Each of the two driven wheels of a small robot vacuum needs a tyre. The wheel's rim is 20 mm in diameter and 10 mm wide, with a bead round its middle, 0.6 mm high and 1.6 mm wide at the top. The axle runs 13 mm above the floor, which sets the outer size. A wheel carries at most 2 N and turns at 162 rpm on dry, dusty tiles, laminate and wood, over strips 2 mm high. Its grip should reach about 0.65 N; when the robot is blocked, the tyre slips and scrubs sideways without leaving the rim. It is fitted by hand, without glue. At two per robot, 400,000 are needed a year.

Grip on dusty smooth floors under so little load calls for a soft, elastic material, so I use natural rubber, pressed and cured in a mould.

The tyre is 26 mm across and 10 mm wide. Its bore is 19.5 mm, so the 20 mm rim stretches it by 2.6 %, and a groove inside fits the rim's bead. Stretch and bead together hold it against side scrub without glue.

The tread is crowned: 13 mm in radius at the middle and 11.8 mm at the edges. It touches near its middle and turns on the spot more easily than a flat one. Twenty-four cross grooves on each side, 1 to 1.3 mm wide and about 0.7 mm deep near the crown, give edges that bite on strips and room for dust. They run out toward the sides and stop 0.6 mm short of the middle, staggered, so a mould parted there releases them. The finished tyre stretches off its core.

The model, in FreeCAD:

```python
"""Tyre."""

import math

import FreeCAD as App
import Part
from FreeCAD import Vector

TYRE_STRETCH = 0.5
WHEEL_D = 26
WHEEL_W = 10
HUB_D = 20
TREADS = 24

ORIGIN = Vector(0, 0, 0)
Z_AXIS = Vector(0, 0, 1)


def spin(corners, rounds=()):
    """Revolves (radius, z) corners about the z axis; rounds: (corner number, radius)."""
    points = [Vector(x, 0, z) for x, z in corners]
    rounds = dict(rounds)
    edges = []
    start = points[0]
    for k in range(1, len(points)):
        corner = points[k]
        if k in rounds:
            radius = rounds[k]
            back = (points[k - 1] - corner).normalize()
            ahead = (points[k + 1] - corner).normalize()
            inward = (back + ahead).normalize()
            half = back.getAngle(ahead) / 2
            trim = radius / math.tan(half)
            first = corner + back * trim
            middle = corner + inward * (radius / math.sin(half) - radius)
            last = corner + ahead * trim
            edges.append(Part.LineSegment(start, first).toShape())
            edges.append(Part.Arc(first, middle, last).toShape())
            start = last
        else:
            edges.append(Part.LineSegment(start, corner).toShape())
            start = corner
    edges.append(Part.LineSegment(start, points[0]).toShape())
    return Part.Face(Part.Wire(edges)).revolve(ORIGIN, Z_AXIS, 360)


def rectangle(x, length, width, z):
    """An upright-facing rectangle centred on (x, 0, z)."""
    a, b = length / 2, width / 2
    return Part.makePolygon([
        Vector(x - a, -b, z),
        Vector(x + a, -b, z),
        Vector(x + a, b, z),
        Vector(x - a, b, z),
        Vector(x - a, -b, z),
    ])


def treaded(d, w, count, depth):
    """A crowned wheel blank about z, with cross grooves."""
    r = d / 2
    lower = spin([(0, -w / 2), (r - 1.2, -w / 2), (r - 0.15, -w / 4), (r, 0), (0, 0)], rounds=[(2, 3)])

    # each groove narrows by 2 degrees a side towards the middle of the wheel
    length = w / 2 - 0.6
    taper = 2 * length * math.tan(math.radians(2))
    groove = Part.makeLoft([
        rectangle(r, 2 * depth, 1.3, -w / 2),
        rectangle(r, 2 * depth - taper, 1.3 - taper, -0.6),
    ], True, True)
    lower = lower.cut([groove.rotated(ORIGIN, Z_AXIS, i * 360 / count) for i in range(count)])

    # the upper grooves sit half a pitch round from the lower ones
    upper = lower.mirror(ORIGIN, Z_AXIS).rotated(ORIGIN, Z_AXIS, 180 / count)
    return lower.fuse(upper)


def rim_corners(less=0):
    """The hub's rim, with the bead that keeps the tyre on."""
    r, w = HUB_D / 2 - less, WHEEL_W / 2
    return [(0, -w), (r - 0.1, -w), (r, -1.3), (r + 0.6, -0.8), (r + 0.6, 0.8), (r, 1.3), (r - 0.1, w), (0, w)]


tyre = treaded(WHEEL_D, WHEEL_W, TREADS, 0.9)
tyre = tyre.cut(spin(rim_corners(TYRE_STRETCH / 2)))

result = tyre
Part.show(result)
```
